A robot's column must turn ±185°, so its end stop has to move. Design the loose piece that the column's dog pushes along a trough in the base until it meets a buffer.

Heights are from the trough floor, sideways sizes from its middle, and depths from the column axis.
- Trough: 239 to 294 mm deep, ends 155 mm to each side.
- Dog: 96 to 126 mm high, reaching out to 272 mm, about 43 mm wide where it strikes. The column above the floor's 93 mm level has a radius of 231 mm.
- Buffers: faces 100.7 mm to each side, 36 to 92 mm high, 241 to 291 mm deep. They push back with 120 kN.
- A fixed bar, 23 to 43 mm high and reaching out to 253 mm, may hold the piece down.

The dog must get 6° past the half turn on both sides. Indoors, some splashing. 1,000 a year.

The dog strikes about 47 mm above the buffer's middle, so the piece wants to tip: 120 kN × 47 mm = 5.6 kN m. A foot 124 mm wide answers that. One heel presses on the floor, the other up against the bar.

Above the foot, a body 66 mm wide meets the buffer squarely after 67 mm of travel. The head is only 36 mm wide, which lets the dog get its 6° past the half turn.

A groove 24 mm high and 14 mm deep takes the bar with 2 mm of play above, below and behind.

The plate is 50 mm thick, as wide as the buffer. Bending is about 220 MPa at the head's root (120 kN × 20 mm on 10.8 cm³) and about the same in the grooved neck, which S355 bears. The outline is flat, so it is flame-cut from plate; only the groove is milled. Zinc keeps it sliding freely.

The part in build123d (millimetres):

```python
"""Stop slider. x runs sideways from the trough's middle, y up from its floor, and z toward the column from the plate's back, which lies 291 from the column axis.

STOP_FLOOR and STOP_LEDGE are heights above the base's underside."""

import math
from functools import cache
from build123d import *

CUT = Mode.SUBTRACT


def oblong(x0, x1, y0, y1, r=0):
    return [(x0, y0, r), (x1, y0, r), (x1, y1, r), (x0, y1, r)]


def outline(corners):
    """A closed wire through (x, y) or (x, y, corner radius)."""
    points, turns, edges = [Vector(*c[:2]) for c in corners], [], []
    for k, (corner, p) in enumerate(zip(corners, points)):
        r = corner[2] if len(corner) > 2 else 0
        back, on = (points[k - 1] - p).normalized(), (points[(k + 1) % len(points)] - p).normalized()
        half = math.radians(back.get_angle(on)) / 2
        leg = r / math.tan(half)
        turns.append([p + back * leg, p + (back + on).normalized() * (r / math.sin(half) - r), p + on * leg] if r else [p])
    for this, following in zip(turns, turns[1:] + turns[:1]):
        if len(this) > 1:
            edges.append(Edge.make_three_point_arc(*this))
        if (following[0] - this[-1]).length > 1e-6:
            edges.append(Edge.make_line(this[-1], following[0]))
    return Wire(edges)


def prism(shape, z0, z1, face=Plane.XY, mode=Mode.ADD):
    """Extrudes corners or a sketch from z0 to z1 above the face."""
    extrude(face.offset(z0) * (Face(outline(shape)) if isinstance(shape, list) else shape), z1 - z0, dir=face.z_dir, mode=mode)


STOP_FLOOR = 187
STOP_PLATE = 50
STOP_HALF = 33
STOP_TRAVEL = 67
STOP_LEDGE = 210
STOP_SIDE = [(62, 0, 3), (62, 30, 3), (STOP_HALF, 33, 4), (STOP_HALF, 91, 3), (18, 91, 4), (18, 126, 3)]  # foot, body and head; about 220 MPa with its buffer crushed
STOP_OUTLINE = [*STOP_SIDE, *((-y, z, r) for y, z, r in reversed(STOP_SIDE))]
KEEPER = 20
STOP_GROOVE = (STOP_LEDGE - STOP_FLOOR - 2, STOP_LEDGE - STOP_FLOOR + KEEPER + 2, 14)  # from, to, depth


@cache
def make_stop_slider():
    low, high, depth = STOP_GROOVE
    with BuildPart() as slider:
        prism(STOP_OUTLINE, 0, STOP_PLATE)
        prism(oblong(-STOP_TRAVEL, STOP_TRAVEL, low, high), STOP_PLATE - depth, STOP_PLATE, mode=CUT)
    return slider.part


result = make_stop_slider()
```
